Once the closing spring of our circuit breaker is wound up, it tries to turn the charging shaft onward with about 30 N·m. A latch catches the shaft by a cam plate, which is your part. We build 4,000 breakers a year with one each.

The shaft is 20 mm in diameter with two flats, 17.5 mm across, which lie horizontal in the caught position. It turns with its top moving toward the operator, one turn for each closing.

The latch's hook has a rounded end of 3 mm radius. Its centre is then 20.7 mm ahead of the shaft's axis and 18.4 mm above it. The contact force must run 10° off the horizontal, rising to the rear, so that the cam throws the hook out when the latch is released.

Along the shaft there is 4.3 mm between a spacer and the frame plate. The plate must slide on by hand. Greased, indoors.

The hook's position and the wanted direction of force fix where the nose has to be. I round it to 4 mm radius and put its centre 24 mm from the axis, 35° forward of straight up. Nose and hook then touch on a line that rises 10° to the rear, and the hook is pushed out as soon as it is free.

That line passes 21.8 mm from the axis, so 30 N·m becomes 30/0.0218 = 1.4 kN. It acts on a contact only 4 mm wide, which would flatten soft steel. So the plate is blanked from 16MnCr5 and case-hardened.

At 4 mm it has 0.3 mm of play in its gap. The hole copies the shaft with 0.15 mm of play, 20.15 mm round and 17.65 mm across the flats. The hard plate still slides on, and the flats carry the torque without a key. A 14 mm radius round the axis leaves 3.9 mm of metal outside the hole.

The model, in CadQuery:

```python
"""Stop cam, as the latch holds it. x runs to the rear and z up; the shaft's axis lies at CAM_SHAFT, not at the origin, and the plate's mid-plane at y = 0."""

import math
import cadquery as cq


def polar(centre, radius, angle):
    return centre[0] + radius * math.cos(math.radians(angle)), centre[1] + radius * math.sin(math.radians(angle))


LINK_T = 4
CAM_SHAFT = (71, 98)
CAM_FLATS = 17.5
KEYED_PLAY = 0.15
NOSE_REACH, NOSE_ANGLE = 24, 125
STOP_NOSE = polar(CAM_SHAFT, NOSE_REACH, NOSE_ANGLE)
CAM_R, NOSE_R = 14, 4

# The straight sides touch both rounds at this angle either side of the nose direction
spread = math.degrees(math.acos((CAM_R - NOSE_R) / NOSE_REACH))

cam = (
    cq.Workplane("XZ")
    .moveTo(*polar(STOP_NOSE, NOSE_R, NOSE_ANGLE - spread))
    .threePointArc(
        polar(STOP_NOSE, NOSE_R, NOSE_ANGLE),
        polar(STOP_NOSE, NOSE_R, NOSE_ANGLE + spread),
    )
    .lineTo(*polar(CAM_SHAFT, CAM_R, NOSE_ANGLE + spread))
    .threePointArc(
        polar(CAM_SHAFT, CAM_R, NOSE_ANGLE + 180),
        polar(CAM_SHAFT, CAM_R, NOSE_ANGLE - spread),
    )
    .close()
    .extrude(LINK_T / 2, both=True)
)

# A round with two flats, above and below.
shaft_plane = cq.Workplane("XZ", origin=(CAM_SHAFT[0], 0, CAM_SHAFT[1]))
bore = (
    shaft_plane.circle((20 + KEYED_PLAY) / 2)
    .extrude(LINK_T, both=True)
    .intersect(shaft_plane.rect(22 + KEYED_PLAY, CAM_FLATS + KEYED_PLAY).extrude(LINK_T, both=True))
)

result = cam.cut(bore)
```
